This cover closes the top of the robot's round base, under a ring of UV-C lamps. Heights are from the top of the lamp plate below it, places from the robot's axis; forward is minus y.

- It rests on six M4 spacers, 8 high, at x ±70, y -55; ±60, 65; ±92, -163.
- The wall round it is 247 in inside radius and ends 13 below the plate's top. A 2 mm foam strip, 6 high, seals the gap at that rim. In front, up to 45 degrees each way, the wall runs on upward.
- Six lamp holders, 22 in diameter, pass through at radius 146, at 45, 99 and 153 degrees each way from the front.
- A column passes through, within radius 56.2.
- So does a channel 100 wide, from y -172 to -147, with cables out to 74 each side.
- Reflectors begin 10.7 up.
- Foam rings, 3 thick, are stuck under the cover and hug the holders. On top, a foam dam 3 high rings the column's hole, and another the channel's opening, where the channel's own cover stands on it.

The cover is lowered over the standing column. It sees about 2.5 mW/cm² of UV-C for 7,500 hours, and spray and wiping. 300 a year.

A shallow round pan with a turned-down rim suits thermoforming: at 300 a year one simple tool pays, and an injection mould half a metre across doesn't. I use ABS. The light adds up to about 67 kJ/cm², far more than bare ABS stands, so both faces and the cut edges get an opaque UV-C barrier coat.

The flat lies on the spacers at 8 and is 2.3 thick, so its top at 10.3 stays 0.4 under the reflectors before paint. From there a chamfer falls to a rim about 245.7 in radius, which reaches 19 below the plate's top. That leaves about 1.3 to the wall, where the foam is squeezed, and run-off goes out over the wall's edge. In front, where the wall runs on upward, it first runs along the foam to the sides, where that edge begins.

Holes are routed after forming. The holders get 24, which is 1 all round, and the foam rings close that gap. The column gets 124, about 6 clear, for lowering the deck over it. The channel and its cables share one opening of 160 x 34.

The part in CadQuery (millimetres):

```python
"""Deck, where it sits in the robot: z = 0 is the floor, and the lamp plate's top is at z = 481."""

import math
import cadquery as cq

CLEAR = {3: 3.4, 4: 4.5, 5: 5.5, 6: 6.6}
COVER_GAP = 1.2


def both(*spots):
    """Each spot on the left and on the right."""
    return [(side * x, y) for x, y in spots for side in (1, -1)]


def polar(azimuth, r):
    return (r * math.sin(math.radians(azimuth)), -r * math.cos(math.radians(azimuth)))


BODY_R = 250
SHEET = 3
INSIDE_R = BODY_R - SHEET
RIM_Z = 468
DECK_Z = 489
DECK_WALL, DECK_TOP = 2.6, DECK_Z + 2.3
RIM_SEAL_W = 6
TUBE_R, TUBE_STEP = 146, 54
TUBE_AZIMUTHS = [180 + TUBE_STEP * (k - 2.5) for k in range(6)]
HOLDER_D = 22
COLUMN_HOLE = 124
DECK_SCREWS = both((70, -55), (60, 65), (92, -163))
HOLDERS = [polar(a, TUBE_R) for a in TUBE_AZIMUTHS]


def inward(points, wall):
    """An open line moved to its left by wall."""
    points = [cq.Vector(*p) for p in points]
    along = [(b - a).normalized() for a, b in zip(points, points[1:])]
    normals = [cq.Vector(-d.y, d.x) for d in along]
    pairs = zip([normals[0], *normals], [*normals, normals[-1]])
    moved = [p + (m + n) * (wall / (1 + m.dot(n))) for p, (m, n) in zip(points, pairs)]
    return [(p.x, p.y) for p in moved]


def pan(profile, radii, wall):
    """A round solid whose outline runs anticlockwise through profile (r, z), less a wall."""
    points = inward(profile, wall)
    sketch = cq.Sketch().polygon([*points, (0, points[0][1]), points[0]])
    for (x, y), r in zip(points[1:-1], radii):
        sketch = sketch.vertices(cq.NearestToPointSelector((x, y, 0))).fillet(r - wall).reset()
    return cq.Workplane("XZ").placeSketch(sketch).revolve(360, (0, 0, 0), (0, 1, 0))


def deck_body(wall):
    top = DECK_Z + wall if wall else DECK_TOP
    return pan(
        [
            (INSIDE_R - COVER_GAP + 0.3, RIM_Z - RIM_SEAL_W - 4),
            (INSIDE_R - COVER_GAP - 0.3, RIM_Z + 2),
            (231, top),
            (0, top),
        ],
        (6, 8),
        wall,
    )


above_seal = cq.Workplane("XY", origin=(0, 0, RIM_Z - RIM_SEAL_W)).circle(BODY_R).extrude(40)

# lamp holders, deck screws and the column
holes = (
    cq.Workplane("XY", origin=(0, 0, DECK_Z - 2))
    .pushPoints(HOLDERS)
    .circle((HOLDER_D + 2) / 2)
    .pushPoints(DECK_SCREWS)
    .circle(CLEAR[4] / 2)
    .pushPoints([(0, 0)])
    .circle(COLUMN_HOLE / 2)
    .extrude(10)
)

# for the channel and its cables
channel = (
    cq.Workplane("XY", origin=(0, -163, DECK_Z - 2))
    .rect(160, 34)
    .extrude(10)
    .edges("|Z")
    .fillet(5)
)

result = (
    deck_body(0)
    .intersect(above_seal)
    .cut(deck_body(DECK_WALL))
    .cut(holes)
    .cut(channel)
)
```
